At the end of each drone arm, one piece has to hold the motor, grip the arm from below and cool the speed controller. Origin: motor axis crossing tube axis, x outward, z up.

- Arm tube: 30 mm diameter, ending at x = -45. A cover grips it from above with M3 screws at x = -94.5 and -85.5, y = ±19.7. A 3.2 mm rivet locks it from below at x = -53.
- Motor: 62 mm flange seated at z = 6, M3 screws at (±13.5, ±21) from below.
- Controller: 46 x 28 x 9.5 mm, centred at x = 5, top at z = 3.5, on a 0.5 mm thermal pad. It sheds about 6 W in hover.
- Lamp window: 32 wide, 8 high, top at z = 0, from x = 39 to radius 46. A lamp board, 28 wide, 7.4 high and 1 thick, stands against its back.
- Leads: two of 3.6 mm and one of 2.4 mm from the tube to the controller, two of 1 mm from there to the lamp board.

The motor lifts 63 N, twists with 1.7 N m, and draws cooling air from below. Dust and spray; 400 a year.

Heat and motor load meet in one piece, so it is aluminium 6061, milled from plate on both sides and anodised. A plastic mount would need a separate heat sink.

The controller lies on a floor at z = -6.5. Below it, grooves 2.5 mm wide on a 4.5 mm pitch leave 2 mm fins, and 1.5 mm of floor between pad and air. Two 14 mm square openings beside the controller break into these grooves and feed the motor.

Four 7 mm posts rise to z = 6, so the motor stands on metal. Their screw heads sit in 8 mm recesses up to z = -8. At 63 N each screw takes 16 N.

The tube lies in a half-round saddle 54 mm long. Its underside reaches z = -15, below the body's bottom at -13, so a keel runs down to -17 and leaves 2 mm for the rivet. The window drops into a pocket 32.2 mm wide.

The eight upright inside corners where the clamp screws' lugs meet the body have a radius of 1 mm, because no end mill cuts them sharp. A 2 mm cutter makes them and passes the 2.5 mm gap between two lugs.

The model, in build123d:

```python
"""Pod base. Heat sink, motor mount and lower half of the tube clamp."""

import math
from build123d import *

CLEAR = {2: 2.4, 2.5: 2.9, 3: 3.4, 4: 4.5, 5: 5.5}
TUBE_D = 30
ARM_END = 45
POD_R = 34.5
POD_NECK = 42
POD_L = 99
POD_NOSE = 46
POD_NOSE_W = 36
POD_BOTTOM, POD_KEEL, KEEL_W, POD_FLOOR, POD_WALL, SADDLE_R = -13, -17, 26, -6.5, 2.5, 6
FIN_PITCH = 4.5
FIN_GAP = 2.5
FIN_ROOT = -8
RIB_Y = 16.5
LUG_D = 7
LUG_CORNER = 1  # where a lug meets the neck, for a 2 mm cutter
RIVET_X = -53
RIVET_HOLE = 3.3
CLAMP_SCREWS = [(x, y) for x in (-94.5, -85.5) for y in (-19.7, 19.7)]
POSTS, POST_D, POST_TOP, POST_SINK = [(x, y) for x in (-13.5, 13.5) for y in (-21, 21)], 7, 6, 8
LENS_W = 32
LENS_T = 8
LENS_BACK = 39
LENS_CORNER = 2.6
POD_INLET, POD_INLET_Y = 14, 23  # the motor draws its air between the fins
BASE = (Align.CENTER, Align.CENTER, Align.MIN)
CUT, KEEP = Mode.SUBTRACT, Mode.INTERSECT


def posts(d, points, z0, z1, mode=Mode.ADD):
    with Locations([(x, y, z0) for x, y in points]):
        Cylinder(d / 2, z1 - z0, align=BASE, mode=mode)


def outline(corners, plane=Plane.XY):
    """A sketch through corners (x, y) or (x, y, radius)."""
    with BuildSketch(plane) as sketch:
        with BuildLine():
            Polyline([c[:2] for c in corners], close=True)
        make_face()
        for x, y, r in (c for c in corners if len(c) > 2):
            fillet(sketch.vertices().sort_by_distance((x, y, 0))[0], r)
    return sketch.sketch


def spin(profile, axis=Axis.Z, mode=Mode.ADD):
    """Revolves a profile of (radius, place along the axis)."""
    revolve(outline(profile, Plane(axis.position, x_dir=Plane(axis.position, z_dir=axis.direction).x_dir,
                                   z_dir=Plane(axis.position, z_dir=axis.direction).x_dir.cross(axis.direction))), axis, mode=mode)


FIN_XS = [k * FIN_PITCH for k in range(-8, 7)]
RIB_XS = [k * FIN_PITCH for k in range(-17, -8)]
KEEL_END = ARM_END - SADDLE_R - POD_WALL


def pod_plan():
    with BuildSketch() as plan:
        Circle(POD_R)
        Rectangle(POD_L, POD_NECK, align=(Align.MAX, Align.CENTER))
        fillet([v for v in plan.vertices() if -POD_R < v.X < 0 and abs(v.Y) > 1], 40)
        with BuildSketch(mode=Mode.PRIVATE) as nose:
            add(outline([(10, -POD_NOSE_W / 2 - 7), (POD_NOSE, -POD_NOSE_W / 2), (POD_NOSE, POD_NOSE_W / 2), (10, POD_NOSE_W / 2 + 7)]))
            Circle(POD_NOSE, mode=KEEP)
        add(nose.sketch)
        fillet([v for v in plan.vertices() if 15 < v.X < POD_R and abs(v.Y) > 1], 8)
        fillet([v for v in plan.vertices() if v.X > POD_R + 5 and abs(v.Y) > 5], 2)
        with Locations(CLAMP_SCREWS):
            Circle(LUG_D / 2)
        fillet([v for v in plan.vertices() if 0.5 - POD_L < v.X < -POD_L / 2], LUG_CORNER)
    return plan.sketch


def pod_pocket():
    """The room for the speed controller, between the motor's four posts."""
    with BuildSketch() as room:
        Circle(POD_R - POD_WALL)
        with Locations((-ARM_END, 0)):
            RectangleRounded(ARM_END + LENS_BACK, 24, 3, align=(Align.MIN, Align.CENTER))
        for x, y in POSTS:
            SlotCenterPoint((1.3 * x, 1.3 * y), (x, y), POST_D + 3, mode=CUT)
        fillet([v for v in room.vertices() if abs(math.hypot(v.X, v.Y) - POD_R + POD_WALL) < 0.01 and abs(v.Y) > 13], 2.6)
    return room.sketch


with BuildPart() as base:
    extrude(pod_plan(), POD_BOTTOM, dir=(0, 0, 1))
    chamfer_z = POD_KEEL - POD_BOTTOM
    extrude(outline([(-KEEL_W / 2, POD_BOTTOM), (-KEEL_W / 2 - chamfer_z, POD_KEEL), (KEEL_W / 2 + chamfer_z, POD_KEEL), (KEEL_W / 2, POD_BOTTOM)],
                    Plane.YZ.offset(-POD_L)), POD_L - KEEL_END, dir=(1, 0, 0))
    posts(POST_D, POSTS, 0, POST_TOP)
    extrude(pod_pocket(), POD_FLOOR, dir=(0, 0, 1), mode=CUT)
    spin([(0, -POD_L), (TUBE_D / 2, -POD_L), (TUBE_D / 2, SADDLE_R - ARM_END, SADDLE_R), (0, SADDLE_R - ARM_END)], Axis.X, CUT)
    with BuildSketch():
        with Locations((LENS_BACK - 5, 0)):
            RectangleRounded(20, LENS_W + 0.2, LENS_CORNER, align=(Align.MIN, Align.CENTER))
    extrude(amount=-LENS_T - 0.1, mode=CUT)
    with Locations([(x, 0, POD_KEEL) for x in FIN_XS[1:]]):
        Box(FIN_GAP, 3 * POD_R, FIN_ROOT - POD_KEEL, align=BASE, mode=CUT)
    with BuildSketch(Plane.XY.offset(POD_KEEL)):
        with Locations([(x, s * (RIB_Y + 10)) for x in RIB_XS + FIN_XS[:1] for s in (1, -1)]):
            SlotOverall(20, FIN_GAP, rotation=90)
    extrude(amount=FIN_ROOT - POD_KEEL + 1, mode=CUT)
    with BuildSketch(), Locations((0, -POD_INLET_Y), (0, POD_INLET_Y)):
        RectangleRounded(POD_INLET, POD_INLET, LENS_CORNER)
    extrude(amount=FIN_ROOT - 0.5, mode=CUT)
    posts(CLEAR[3], POSTS, POD_KEEL, POST_TOP, CUT)
    posts(POST_SINK, POSTS, POD_KEEL, FIN_ROOT, CUT)
    posts(3, CLAMP_SCREWS, POD_KEEL, 0, CUT)
    posts(RIVET_HOLE, [(RIVET_X, 0)], POD_KEEL, 0, CUT)

result = base.part
```
